An electrician connects the branch cable of a 20 A breaker unit at five points: three breaker poles, neutral and earth. One connector must suit them all. Dimensions are from the M6 screw's centre and the seating face.
- Cable: copper, up to 10 mm2, arriving in line with the pole and clamped from above with a hand tool.
- Breaker seat: a pad 16 x 16 and 4 thick, in a pocket 20 wide that ends 10 behind the screw and 23 in front, open at the top and front. The connector must stay inside the pocket.
- Bar seat: copper, 20 wide and 3 thick, ending 8 in front of the screw. The earth bar lies flat on the steel floor.
- It must not turn while the cable is tightened.
- Contact with copper must stay sound in indoor air.
- 10,000 a year.

All five points have an M6 screw and a seat that ends 8 mm in front of it, so one shape serves. The side profile is constant across the 16 mm width. It is therefore extruded in 6061-T6, sawn to width, drilled and tapped. Tin plating keeps oxide out of the joint with copper.

A heel hangs 2.5 mm over the end of the pad or bar, with 0.5 mm of gap, and stops the lug turning. It is shallower than the 3 mm bar, so it clears the floor under the earth bar.

The body ends 22.5 mm from the screw, just inside the breaker's pocket. Its 7 mm bore takes the cable under an M6 set screw. The tapped hole stops inside the bore, so the bore's floor stays whole under the strands.

The tang is 4 mm thick. Beside its 6.4 mm hole, 9.6 x 4 = 38 mm2 carries 20 A, or 0.5 A/mm2.

The model, in CadQuery:

```python
"""Lug. Set-screw lug for an M6 stud and cable of 2.5 to 16 mm2"""

import cadquery as cq

LUG_W, LUG_H, LUG_TANG, LUG_BODY, LUG_REACH, LUG_BORE, LUG_BORE_Z = 16, 24, 4, 14, 8, 7, 9
LUG_HOLE = 6.4
LUG_SET = 6
LUG_R = 0.5
LUG_HEEL, LUG_HEEL_X = 2.5, -LUG_REACH - LUG_R  # hangs over the end of the bar or pad, so that the lug can't turn
LUG_SET_X = LUG_HEEL_X - LUG_BODY / 2

section = [
    (LUG_REACH, 0),
    (LUG_REACH, LUG_TANG),
    (LUG_HEEL_X, LUG_TANG),
    (LUG_HEEL_X, LUG_H),
    (LUG_HEEL_X - LUG_BODY, LUG_H),
    (LUG_HEEL_X - LUG_BODY, -LUG_HEEL),
    (LUG_HEEL_X, -LUG_HEEL),
    (LUG_HEEL_X, 0),
]

lug = (
    cq.Workplane("XZ")
    .polyline(section)
    .close()
    .extrude(LUG_W / 2, both=True)
    .edges("|Y")
    .fillet(LUG_R)
    .copyWorkplane(cq.Workplane("XY", origin=(0, 0, LUG_TANG)))
    .pushPoints([(0, 0)])
    .hole(LUG_HOLE)
    .copyWorkplane(cq.Workplane("YZ", origin=(LUG_HEEL_X, 0, 0)))
    .pushPoints([(0, LUG_BORE_Z)])
    .hole(LUG_BORE, LUG_BODY)
    .copyWorkplane(cq.Workplane("XY", origin=(0, 0, LUG_H)))
    .pushPoints([(LUG_SET_X, 0)])
    .hole(LUG_SET, LUG_H - LUG_BORE_Z)  # ends inside the wider bore, whose floor stays whole; the screw comes within 0.7 of it
)

result = lug
```
